- Job: hang the right front corner of a robot's bonnet on fixed pins, and end its swing.
- Datum: the pivot pin's axis, seen from the right side; x forward, z up, bonnet shut.
- Two fixed pins of 5 mm stand 14 mm out from the side of a nose hood. One is the pivot. The other is 13 mm away, at 150 degrees from forward.
- The bonnet opens 70 degrees, its rear edge rising.
- The bonnet's inner face passes about 14 mm above the pivot and climbs rearward at about 42 degrees.
- Load: half of a bonnet of about 0.7 kg. A cord takes a hand's push at the end of the swing.
- Indoors, opened daily. One per machine, 200 a year.

The lug joins a sloping, curved skin to two level pins, a shape that printing in PA12 gives without tools. Nylon also runs dry on the pins.

The pivot hole is 5.5 mm, a free fit. Round it runs a curved slot of 13 mm mean radius and 5.6 mm width. The second pin travels in it, and its end stops the bonnet at 70 degrees, while the cord takes a hand's push. The lug's upper part, trimmed to the bonnet's inside, ends below on a plane that rises rearward. A lower block level with the pivot would leave a gap through the slot's rear wall, 2.4 mm high at the slot and 7 mm at the outside, and the stop would be held from the pivot's side alone. So the block rises at the rear to 12 mm above the pivot, flush with the lug's rear edge, and closes that wall.

The lug is 12 mm thick and starts 1.5 mm from the hood, so it stays on the 14 mm of pin and doesn't rub. At least 4 mm of material stands ahead of the pivot hole.

Toward the bonnet the lug widens to 26 mm, which spreads the load over the thin skin. This face copies the bonnet's inside with 0.1 mm left for glue.

The model, in FreeCAD:

```python
"""Right hinge lug, in the robot's frame: x forward, y left, z up from the floor. The pivot's axis lies at x = 266, z = 215."""

import math
import FreeCAD as App
import Part
from FreeCAD import Vector

WALL = 3                            # formed and hot-bent ABS
SEAM = 1.2
GLUE = 0.1
DRAFT = 3
BELT_Z = 103                        # height at which BODY_PLAN is drawn; the robot's sides lean in above it
FLANK_R = 630
BODY_PLAN = (183, 186, 84, 290, -212, 103)
ROOF_SEAM = (-111, 420)             # x, z where deck, bonnet and side shell meet
BONNET_SLOPE = 28
FACET_RISE, FACET_TAPER, FACET_REACH = 105, 0.42, 0.84
SHOULDER_R = 14
BONNET_TOP = [(-190, 492, 0), (-140, 492, 0), (-95, 491, 3), (-30, 471, 18), (30, 433, 28), (128, 357, 30), (189, 303, 28), (250, 248, 22), (330, 176, 18)]
CROWN_Y = 300
TAIL_X = -284                       # where the robot's sides end at the rear
HOOD_HALF = 50
HINGE, HINGE_PIN_D, BONNET_SWING = (266, 215), 5, 70
LEAN = math.tan(math.radians(DRAFT))


def polar(radius, angle):
    return radius * math.cos(math.radians(angle)), radius * math.sin(math.radians(angle))


def rounded(corners):
    """A polygon of (x, z) or (x, z, radius) corners."""
    bends = []
    for i, (x, z, *radius) in enumerate(corners):
        corner = Vector(x, 0, z)
        if not radius:
            bends.append([corner])
            continue
        r = radius[0]
        before, after = [(Vector(c[0], 0, c[1]) - corner).normalize() for c in (corners[i - 1], corners[(i + 1) % len(corners)])]
        half = before.getAngle(after) / 2
        start, end = [corner + way * (r / math.tan(half)) for way in (before, after)]
        middle = corner + (before + after).normalize() * (r / math.sin(half) - r)
        bends.append([start, middle, end])
    edges = []
    for i, bend in enumerate(bends):
        edges.append(Part.LineSegment(bends[i - 1][-1], bend[0]).toShape())
        if len(bend) == 3:
            edges.append(Part.Arc(*bend).toShape())
    return Part.Face(Part.Wire(edges))


def prism(face, start, end):
    """The face, drawn in x and z about the pivot, from start to end towards the right."""
    return face.translated(Vector(HINGE[0], -start, HINGE[1])).extrude(Vector(0, start - end, 0))


def spline(points, knots):
    curve = Part.BSplineCurve()
    curve.interpolate(Points=points, Parameters=knots)
    return curve.toShape()


def arcs_of(sizes):
    """Centres and radii of a plan's six arcs, from the tail round by the right side."""
    tip_x, tip_y, tip_r, nose_x, tail_x, tail_r = sizes
    tail, tip = Vector(tail_x, 0, 0), Vector(tip_x, -tip_y, 0)
    span, way = (tip - tail).Length, (tip - tail).normalize()
    along = ((FLANK_R - tail_r) ** 2 - (FLANK_R - tip_r) ** 2 + span ** 2) / (2 * span)
    flank = tail + way * along + Vector(-way.y, way.x, 0) * math.sqrt((FLANK_R - tail_r) ** 2 - along ** 2)
    nose_r = ((nose_x - tip_x) ** 2 + tip_y ** 2 - tip_r ** 2) / (2 * (nose_x - tip_x - tip_r))
    return [(tail, tail_r), (flank, FLANK_R), (tip, tip_r), (Vector(nose_x - nose_r, 0, 0), nose_r), (Vector(tip_x, tip_y, 0), tip_r), (Vector(flank.x, -flank.y, 0), FLANK_R)]


def plan(sizes):
    """The edges of a triangle with bulging sides and round tips."""
    arcs = arcs_of(sizes)
    joints = [(a - b if ra < rb else b - a).normalize() for (a, ra), (b, rb) in zip(arcs[-1:] + arcs, arcs)]
    return [Part.Arc(*[centre + way * radius for way in (u, (u + v).normalize(), v)]).toShape()
            for (centre, radius), u, v in zip(arcs, joints, joints[1:] + joints[:1])]


BONNET_FALL = -math.tan(math.radians(BONNET_SLOPE))
BONNET_NORMAL = Vector(math.sin(math.radians(BONNET_SLOPE)), 0, math.cos(math.radians(BONNET_SLOPE)))


def rim_points(first_x, last_x):
    """The right half of the line in which the robot's leaning sides meet the bonnet's plane."""
    height = lambda x: ROOF_SEAM[1] + (x - ROOF_SEAM[0]) * BONNET_FALL
    on_edge = lambda edge, share: edge.valueAt(edge.FirstParameter + (edge.LastParameter - edge.FirstParameter) * share)
    points = []
    for edge in plan(BODY_PLAN):
        middle = on_edge(edge, 0.5)
        if middle.y >= 1 or middle.x <= TAIL_X:
            continue
        count = 4 if edge.Curve.Radius < 200 else 10
        for k in range(count):
            at = on_edge(edge, (k + 0.5) / count)
            inward = (edge.Curve.Center - at).normalize()
            p = at
            for _ in range(4):
                p = at + inward * ((height(p.x) - BELT_Z) * LEAN)
            if p.y < 0 and first_x < p.x < last_x:
                points.append(Vector(p.x, p.y, height(p.x)))
    return sorted(points, key=lambda p: math.atan2(p.y, p.x))


def facet_body(rim, reach, inset):
    """A ruled body from the rim up to a smaller copy of it; with inset, the same body inside a wall."""
    upward = lambda p: Vector((ROOF_SEAM[0] - p.x) * (1 - reach), -p.y * (1 - FACET_TAPER), FACET_RISE + (ROOF_SEAM[0] - p.x) * (1 - reach) * BONNET_FALL)
    line = rim + [Vector(p.x, -p.y, p.z) for p in rim[::-1]]
    knots = [0.0]
    for a, b in zip(line, line[1:]):
        knots.append(knots[-1] + (b - a).Length)
    rings = []
    for share in (-0.1, 1):
        points = [p + upward(p) * share for p in line]
        curve = spline(points, knots)
        moved = []
        for p, q, knot in zip(line, points, knots):
            along = curve.tangentAt(knot)
            normal, across = along.cross(upward(p)).normalize(), along.cross(BONNET_NORMAL).normalize()
            moved.append(q - across * (inset / normal.dot(across)))
        rings.append(Part.Wire([spline(moved, knots), Part.LineSegment(moved[-1], moved[0]).toShape()]))
    return Part.makeLoft(rings, True, True)


def crown_body(inset):
    """All that lies under the bonnet's top."""
    rings = []
    for y in (-CROWN_Y, 0, CROWN_Y):
        points = [Vector(x, y, z - drop * abs(y) / CROWN_Y) for x, z, drop in BONNET_TOP]
        knots = [float(x) for x, _, _ in BONNET_TOP]
        curve = spline(points, knots)
        moved = [p + curve.tangentAt(knot).cross(Vector(0, -1, 0)) * inset for p, knot in zip(points, knots)]
        feet = [Vector(p.x, y, 100) for p in (moved[-1], moved[0])]
        rings.append(Part.Wire([spline(moved, knots)] + Part.makePolygon([moved[-1], *feet, moved[0]]).Edges))
    return Part.makeLoft(rings, True, False, False, 8)


def shouldered(body, radius):
    """Rounds the edges between the facet and the top."""
    above = Part.Vertex(ROOF_SEAM[0], 0, 700)
    top = min(body.Faces, key=lambda f: f.distToShape(above)[0])
    return body.makeFillet(radius, [e for e in top.Edges if e.Length > 100 and e.BoundBox.XLength > 100])


def bonnet_body(inset):
    facet = facet_body(rim_points(-185, 400), FACET_REACH, inset)
    return shouldered(facet.common(crown_body(inset)).Solids[0], SHOULDER_R - inset)


PEG_R = 13
PEG_ANGLE = 150
LUG_W = 12


def make_right_hinge_lug():
    """Bonded inside the bonnet."""
    near = HOOD_HALF + SEAM + 0.3

    def at(radius, angle):
        x, z = polar(radius, PEG_ANGLE + angle)
        return Vector(x, 0, z)

    edge = lambda radius: Part.Arc(*[at(radius, BONNET_SWING * k) for k in (0, 0.5, 1)]).toShape()
    cap = lambda angle, way: Part.Arc(at(PEG_R - 2.8, angle), at(PEG_R, angle) + at(HINGE_PIN_D / 2, angle + 90 * way), at(PEG_R + 2.8, angle)).toShape()
    slot = Part.Face(Part.Wire([edge(PEG_R - 2.8), cap(BONNET_SWING, 1), edge(PEG_R + 2.8), cap(0, -1)]))
    pin_hole = Part.makeCylinder((HINGE_PIN_D + 0.5) / 2, 100, Vector(HINGE[0], 0, HINGE[1]), Vector(0, -1, 0))

    lug = prism(rounded([(7, -7, 6), (7, 20), (-32, 50), (-32, 24, 5), (-21, 0, 20), (-15, -17, 8)]), near, near + LUG_W)
    lug = lug.fuse(prism(rounded([(-6, 14), (-6, 30), (-32, 50), (-32, 37)]), near, near + 26)).removeSplitter()
    lug = lug.common(bonnet_body(WALL + GLUE))
    lug = lug.fuse(prism(rounded([(7, -7, 6), (7, 0), (-26.5, 12), (-21, 0, 20), (-15, -17, 8)]), near, near + LUG_W)).removeSplitter()    # it rises at the rear to close the slot's wall under the trimmed part
    return lug.cut(prism(slot, 0, 100)).cut(pin_hole).removeSplitter()


result = make_right_hinge_lug()
Part.show(result)
```
